A gear on the drum's hub drives the rope guide of a winch, so that the rope is laid in step with the drum.

Requirements, with positions along the axis from the shoulder of the drum's hub:
- The hub is a hexagon 20.96 mm across flats; the shoulder behind it is 25 mm across.
- A drive plate with a 40 mm face sits on the same hexagon and starts at 9 mm. The gear must fill the space between, so that neither can wander.
- The mating gear has module 1, 88 teeth, 20 degrees pressure angle and no profile shift. It lies from 1 to 9 mm, and its axis is 87 mm away.
- Drum speed is 29 rpm, in both directions. The guide takes less than 1 Nm.
- It runs in grease, in a closed case.
- 300 a year; the shop hobs its own gears.

Module and centre distance settle the tooth count: 2 × 87 − 88 = 86. The gear is 88 mm over the tips, and its teeth are 0.08 mm thinner than nominal for backlash.

The load is small, so plain C45 steel, turned and hobbed, is enough. The teeth are 8 mm wide, the full width of the mating gear. A 32 mm hub stands 1 mm out on one side, rests on the drum's shoulder and puts the teeth in line with their mate. With it the gear is 9 mm thick and fills the space up to the drive plate, so it needs no clip or screw.

The hole is a hexagon 21.04 mm across flats. That leaves 0.08 mm to slide it on, and the flats carry the torque without a key. It goes right through, so a broach can cut it.

The model, in CadQuery:

```python
"""Drum gear, with Z along the drum's axis. The shoulder of the drum's hub is at z = -23, and the brief's positions count from there toward -Z."""

from math import acos, cos, degrees, pi, radians, sin, tan
import cadquery as cq


def polar(r, angle, about=(0, 0)):
    return (about[0] + r * cos(radians(angle)), about[1] + r * sin(radians(angle)))


BACKLASH = 0.08
DRUM_GEAR = (1, 86, 0, 88)
GEAR_W = 8
FIRST_STAGE_Z = -32
HUB_D = 32
HUB_HEX = 21
HEX_END = -23


def flank(gear, r, thin):
    """Half the angle of a 20 degree involute tooth at radius r."""
    module, count, shift, _ = gear
    pressure = radians(20)
    roll = acos(min(1, module * count / 2 * cos(pressure) / r))
    return degrees((pi / 2 + 2 * shift * tan(pressure) - thin / module) / count + tan(pressure) - pressure - tan(roll) + roll)


def teeth(gear, z):
    """A gear's outline at height z, with a tooth on +X."""
    module, count, shift, tip_d = gear
    root = module * (count / 2 - 1.25 + shift)
    radii = [root, 0.6 * root + 0.2 * tip_d, tip_d / 2]
    half = [flank(gear, r, BACKLASH) for r in radii]
    outline = cq.Workplane("XY", origin=(0, 0, z)).moveTo(*polar(root, -half[0]))
    for middle in (360 * k / count for k in range(count)):
        rise = [polar(r, middle - h) for r, h in zip(radii, half)]
        fall = [polar(r, middle + h) for r, h in zip(radii, half)]
        outline = (
            outline.threePointArc(rise[1], rise[2])
            .lineTo(*fall[2])
            .threePointArc(fall[1], fall[0])
            .lineTo(*polar(root, middle + 360 / count - half[0]))
        )
    return outline.close()


hub = cq.Workplane("XY", origin=(0, 0, FIRST_STAGE_Z)).circle(HUB_D / 2).extrude(HEX_END - FIRST_STAGE_Z)
bore = (
    cq.Workplane("XY", origin=(0, 0, FIRST_STAGE_Z))
    .polygon(6, (HUB_HEX + 0.04) / cos(pi / 6))
    .extrude(HEX_END - FIRST_STAGE_Z)
)

result = teeth(DRUM_GEAR, FIRST_STAGE_Z).extrude(GEAR_W).union(hub).cut(bore)
```
